On a blackened steel lathe tool, a band has to show the operator at a glance where the setting is locked. It sits on a 46.9 mm hub, in an 11 mm wide gap between a rear lip and a front head, both 51 mm across, and must not stand proud of them. The corner between hub and lip has a 0.6 mm radius. An M6 lock screw passes radially through the band, 6.8 mm ahead of the lip, and its outer end stays 25 mm from the axis. The head must seat on the hub, never on the band. Coolant wets it, it carries no working load, and 2,000 are needed a year.

Contrast is the job, so I choose aluminium 6061, turned from tube and anodised clear: it stays bright beside black steel and resists coolant. With no load on it, a 2 mm wall is enough.

The bore is 47 mm, a slip fit with 0.1 mm of play that retaining compound fills. The width is 10.85 mm, so 0.15 mm stays free and the head closes on the hub. Chamfers of 0.6 mm on both ends of the bore clear the hub's corner radius. The screw's hole lies off the middle, so it shows which way round the ring goes.

One 7 mm hole, on one side only, passes the M6 screw with 0.5 mm all round. The screw's end stays inside the wall, so it also keeps the ring from turning.

The model, in OpenSCAD:

```openscad
// Ring.

$fn = 192;

BODY_D = 51;
SHANK_L = 52;
LIP_L = 4;
RING_L = 11;
RING_Z = SHANK_L + LIP_L;
HEAD_Z = RING_Z + RING_L;
ROOT_R = 0.6;  // inside corners of hardened pieces, and the chamfers that clear them
RING_BORE = 47;
RING_HOLE_D = 7;
RING_END_PLAY = 0.15;  // lets the head seat on the hub
LOCK_Z = HEAD_Z - 4.2;

bore_r = RING_BORE / 2;
length = RING_L - RING_END_PLAY;

module ring() {
    difference() {
        rotate_extrude()
            polygon([
                [bore_r + ROOT_R, 0],
                [BODY_D / 2, 0],
                [BODY_D / 2, length],
                [bore_r + ROOT_R, length],
                [bore_r, length - ROOT_R],
                [bore_r, ROOT_R]
            ]);
        translate([0, 0, LOCK_Z - RING_Z])
            rotate([90, 0, 0])
                cylinder(h = BODY_D, d = RING_HOLE_D);
    }
}

ring();
```
